In a gripper, a hardened cam plate moves each jaw through a small roller. The roller turns on a fixed pin in the jaw's fork.

- Pin: 5 mm, hardened and ground.
- Fork: 10 mm between its walls.
- Cam: 9 mm thick, with slots 8.2 mm wide and mouths 8.1 mm wide. The roller must pass the mouth and roll on one flank at a time.
- Load: about 550 N, and 1,100 N if its jaw takes the whole push.
- Motion: 10 mm along the slot and back, some 1.5 million times a year.
- Grease is packed at assembly. Later it can be renewed only from outside, at the roller's ends.

Quantity: 1,200 a year.

A small ring under a high line load has to be as hard as the cam it runs on. I turn it from 100Cr6, harden it and grind it.

The outside is 8 mm, which leaves 0.1 mm in the slot's mouth and 0.2 mm in the slot. The bore is 5.05 mm, a running fit on the pin, and the wall is almost 1.5 mm.

At 9.6 mm long it covers the cam's full 9 mm and keeps 0.4 mm of end play in the fork.

As fresh grease reaches the pin only from the ends, the bore has a groove 2 mm wide and 5.7 mm across at half length to store some. About 7 mm of bore is left to carry the load. At 1,100 N that gives 1100 / (5 x 7) = 31 MPa on the pin, fair for greased hard steel at this slow, rocking motion.

Chamfers of 0.3 mm at both ends, inside and out, help it over the pin and between the fork's walls.

The model, in CadQuery:

```python
"""Roller."""

import cadquery as cq

LEAD_IN = 0.3
RUNNING = 0.05
ROLLER_D = 8
ROLLER_L = 9.6
PIN_D = 5
GREASE_GROOVE_D, GREASE_GROOVE_L = 5.7, 2


def sleeve(outer, bore, length, edge=0):
    ring = cq.Workplane("XY").circle(outer / 2).circle(bore / 2).extrude(length)
    if edge:
        ring = ring.faces("|Z").edges().chamfer(edge)
    return ring


grease_groove = (
    cq.Workplane("XY")
    .workplane(offset=ROLLER_L / 2)
    .circle(GREASE_GROOVE_D / 2)
    .extrude(GREASE_GROOVE_L / 2, both=True)
)

roller = sleeve(ROLLER_D, PIN_D + RUNNING, ROLLER_L, LEAD_IN).cut(grease_groove)

result = roller
```
